In a crawling toy this right-hand link swings on the tail and carries the upper pivot 74 mm away. Distances are along the link from the tail pivot and outward from its inner face. The tail's trunnion is 6 mm thick, with a retaining peg's head at 5.1 mm. At the upper end a second link, with a 6.3 mm eye, lies from 3.2 mm outward and folds across the last 11 mm; its peg needs a 3.2 mm hole, has its head at 8.3 mm and its barbs 7.9 mm below that. A crossbar's tab, 2.2 × 6.2 mm, enters at 22 mm, turned 15° anticlockwise, seen from outside, from square across the link, and a battery bridge drops a lip 1.8 mm thick, 2.09 mm over its crush ribs, and 16.4 mm wide inside the link at 54 mm. The upper pivot pushes across the link with 6 N. 100,000 a year, for indoor use.

Bending is greatest at the crossbar: 6 N × 52 mm = 312 N·mm. A channel 9.6 mm wide with a 1.5 mm web and flanges 4.6 mm high has about 47 mm³ there even with the slot cut, so ABS sees some 7 MPa there. Stress is highest beside the window for the bridge's lip, which takes out the web for 16.7 mm: each flange bends alone under 3 N × 8.35 mm = 25 N·mm. At the window's upper end a flange is 3 mm high and 1.43 mm thick, or 1.02 mm³, so it sees some 25 MPa, and 27 MPa with its share of the link's own bending. That counts no help from the loop, and ABS yields near 40 MPa. The channel opens outward and draws from the mould without slides.

The flanges ramp down to 3 mm before the upper end, where the other link folds over, and a middle rib of the same height stands between them. The lower eye is 6.3 mm for free running, in a hub 4.8 mm deep that leaves 0.3 mm under the peg's head. The upper end is a hollow 6 mm trunnion; a recess 0.4 mm deep at the inner face gives the barbs an edge to catch.

The slot is 0.09 mm under the tab's size for a push fit, with ribs round it. A loop on the inner face takes the bridge's lip and is cored through a window in the web.

The model, in CadQuery:

```python
"""Rear link right."""

import math

import cadquery as cq

WALL = 1.5
RIB = 1.2
DRAFT = 1
RIB_DRAFT = 0.6
LEAD_IN = 0.3
PLAY = 0.25  # running fits, on the diameter
GRIP = 0.09  # push fits, on the diameter
CATCH = 0.3
PEG_D = 3.2
PEG_L = 7.9
LINK_L, LINK_W, LINK_T, LINK_HUB = 74, 9.6, 3, 4.8
TRUNNION_D = 6
FRONT_LINK_Y, REAR_LINK_Y = 21.2, 18
FRONT_PEG_Y = FRONT_LINK_Y + LINK_HUB + 0.3
CHANNEL_W = LINK_W - 2 * WALL
APEX_RELIEF, BARB_ROOM = FRONT_PEG_Y - REAR_LINK_Y - PEG_L, PEG_D + 4 * CATCH  # recess for the barbs of the apex peg
REAR_DEEP = (8, 65, 4.6)
LINK_RAMP = 2
LIP_T = 2
CARRIER_AT, REAR_LOOP_L = 54, 16.6
REAR_BAR_AT, REAR_BAR_SLANT, REAR_BAR_T, REAR_TAB_W = 22, 15, 2.2, 6.2
BASE = (True, True, False)


def toward(x, root, tip):
    """A workplane at the height root that faces the height tip."""
    return cq.Workplane(cq.Plane((x, 0, root), (1, 0, 0), (0, 0, tip - root)))


def rib(x, length, width, root, tip, angle=RIB_DRAFT):
    """A drafted rib or window, with these sizes at its root."""
    return toward(x, root, tip).rect(length, width).extrude(abs(tip - root), taper=angle)


def boss(x, d, root, tip, angle=RIB_DRAFT):
    """A drafted boss or cored hole, d across at its root."""
    height = abs(tip - root)
    tip_r = d / 2 - height * math.tan(math.radians(angle))
    cone = cq.Solid.makeCone(d / 2, tip_r, height, cq.Vector(x, 0, root), cq.Vector(0, 0, tip - root))
    return cq.Workplane(obj=cone)


def seat(x, d, mouth, end):
    """A straight hole with a lead-in at its mouth."""
    lead_in = cq.Solid.makeCone(
        d / 2 + LEAD_IN, d / 2, LEAD_IN, cq.Vector(x, 0, mouth), cq.Vector(0, 0, end - mouth)
    )
    return toward(x, mouth, end).circle(d / 2).extrude(abs(end - mouth)).union(cq.Workplane(obj=lead_in))


def link_eye(bar):
    """A hub that runs on a trunnion, with its lead-in on the inner face."""
    lead_in = cq.Solid.makeCone(TRUNNION_D / 2 + 1.5 * LEAD_IN, TRUNNION_D / 2, 1.5 * LEAD_IN)
    return (
        bar.union(boss(0, LINK_W - 1.2, LINK_T, LINK_HUB))
        .cut(boss(0, TRUNNION_D + PLAY + 0.05, 0, LINK_HUB))
        .cut(cq.Workplane(obj=lead_in))
    )


def link(loop_at, loop_l, deep):
    """A channel with an eye at x = 0 and, on its inner face, a loop for the battery bridge's lip, cored through a window.
    deep: where along it the flanges are raised, and how high."""
    start, end, height = deep
    run = LINK_RAMP * (height - WALL)
    bar = (
        toward(LINK_L / 2, 0, LINK_T)
        .slot2D(LINK_L + LINK_W, LINK_W)
        .extrude(LINK_T, taper=DRAFT)
        .faces(">Z")
        .edges()
        .fillet(0.4)
    )
    raised = (
        cq.Workplane("XZ")
        .polyline([(start, WALL), (end, WALL), (end - run, height), (start + run, height)])
        .close()
        .extrude(LINK_W, both=True)
    )
    flanges = (
        toward(LINK_L / 2, 0, height)
        .slot2D(LINK_L + LINK_W, LINK_W)
        .extrude(height, taper=DRAFT)
        .intersect(raised)
    )
    channel = rib(LINK_L / 2, LINK_L, CHANNEL_W + 0.2, height, WALL, DRAFT)
    for x in (0, LINK_L):
        channel = channel.cut(boss(x, LINK_W - 1, height, WALL, -DRAFT))
    bar = link_eye(bar.union(flanges).cut(channel))
    return (
        bar.union(rib(loop_at, loop_l + 2 * WALL, CHANNEL_W, 0, -LIP_T - WALL))
        .cut(cq.Workplane(origin=(loop_at, 0, -LIP_T)).box(loop_l, CHANNEL_W, LIP_T, centered=BASE))
        .cut(rib(loop_at, loop_l + 0.1, CHANNEL_W + 0.1, WALL, 0, DRAFT))
    )


side = 1

end = FRONT_PEG_Y - REAR_LINK_Y
rear = link(CARRIER_AT, REAR_LOOP_L, REAR_DEEP)

# where the front link passes over it, a middle rib stands in for the raised flanges
rib_from = CARRIER_AT + REAR_LOOP_L / 2 + 0.5
rear = rear.union(rib((rib_from + LINK_L) / 2, LINK_L - rib_from, 2 * RIB, WALL, LINK_T))

apex_r = (TRUNNION_D + 0.05) / 2
slope = math.tan(math.radians(RIB_DRAFT))
tip_r = apex_r - (end - LINK_T) * slope
bevel = LEAD_IN - 0.05
apex = (
    cq.Workplane("XZ", origin=(LINK_L, 0, 0))
    .polyline(
        [
            (0, LINK_T),
            (apex_r, LINK_T),
            (tip_r + bevel * slope, end - bevel),
            (tip_r - bevel, end),
            (0, end),
        ]
    )
    .close()
    .revolve(360, (0, 0), (0, 1))
)
rear = (
    rear.union(apex)
    .cut(seat(LINK_L, PEG_D, end, 0))
    .cut(boss(LINK_L, BARB_ROOM, 0, APEX_RELIEF, 3))
)

bar_seat = cq.Workplane("XY", origin=(REAR_BAR_AT, 0, 0)).transformed(rotate=(0, 0, side * REAR_BAR_SLANT))
rear = rear.union(
    bar_seat.box(REAR_BAR_T - GRIP + 2 * RIB, REAR_TAB_W + 1, LINK_T, centered=BASE, combine=False)
).cut(
    bar_seat.box(REAR_BAR_T - GRIP, REAR_TAB_W - GRIP, LINK_T, centered=BASE, combine=False)
)

result = rear
```
